Each skid of our 25 t welding positioner runs on two steel channels lying toe to toe, and I need the piece that ties them together near each end. The channels are 240 mm high with 85 mm flanges, 12 mm thick all over, and the pair is 330 mm wide outside. That leaves 306 mm between the webs, 216 mm between the flanges and a 160 mm gap between the toes.

At worst 200 kN stands on the front end of one skid. If the floor is high under one channel, half of that has to cross over to it. At the rear a floor nut with a 37 mm washer sits 35 mm from the channels' end, and a socket must reach it from the open end. Shop floor, painted. 40 a year.

The piece has to carry 100 kN of shear from one channel to the other and keep the pair from racking. A flat plate across the opening does both. It is 306 × 212 mm, so it can be welded to both webs and all four flanges.

At 9.5 mm thick the shear is 100,000/(212 × 9.5) = 50 MPa. Only the 160 mm between the toes is unsupported, so the bending there is 100 × 0.08 = 8 kN m, or 112 MPa. S355 takes that easily.

It needs no holes: at the rear it goes inboard of the floor nut, which stays open to the socket. That leaves a laser-cut plate, and the same one serves both ends.

All four corners are clipped by 20 mm at 45°, because a rolled channel of this size has a radius of about 13 mm between web and flange, which a square corner would foul. The height is 4 mm less than the opening's 216 mm: a plate of the full height would have no play, and a rolled channel can come 3 mm low. That leaves 2 mm at each flange for the fillet welds to bridge. The clips stay well outside the gap between the toes. They shorten the edges at the webs to 172 mm, where the shear is 100,000/(172 × 9.5) = 61 MPa.

CAD program (build123d, mm):

```python
"""Diaphragm."""

from functools import cache
from build123d import *

T10 = 9.53
SKID_W = 330
RUNNER = dict(w=240, h=85, wall=12)
DIAPHRAGM_PLAY, DIAPHRAGM_CLIP = 4, 20  # play in height between the flanges; the clips clear the channels' root radius


def holes(points, d):
    """Round holes for a sketch."""
    return [Face(Wire.make_circle(d / 2)).moved(Pos(*p)) for p in points]


def plain_plate(w, h, t, *groups, corner=0):
    """A rectangle of plate with groups of holes (points, diameter)."""
    with BuildPart() as plate:
        with BuildSketch():
            RectangleRounded(w, h, corner) if corner else Rectangle(w, h)
            for points, d in groups:
                add(holes(points, d), mode=Mode.SUBTRACT)
        extrude(amount=t)
    return plate.part


@cache
def make_diaphragm():
    with BuildPart() as diaphragm:
        add(plain_plate(SKID_W - 2 * RUNNER["wall"], RUNNER["w"] - 2 * RUNNER["wall"] - DIAPHRAGM_PLAY, T10))
        chamfer(diaphragm.edges().filter_by(Axis.Z), DIAPHRAGM_CLIP)
    return diaphragm.part


result = make_diaphragm()
```
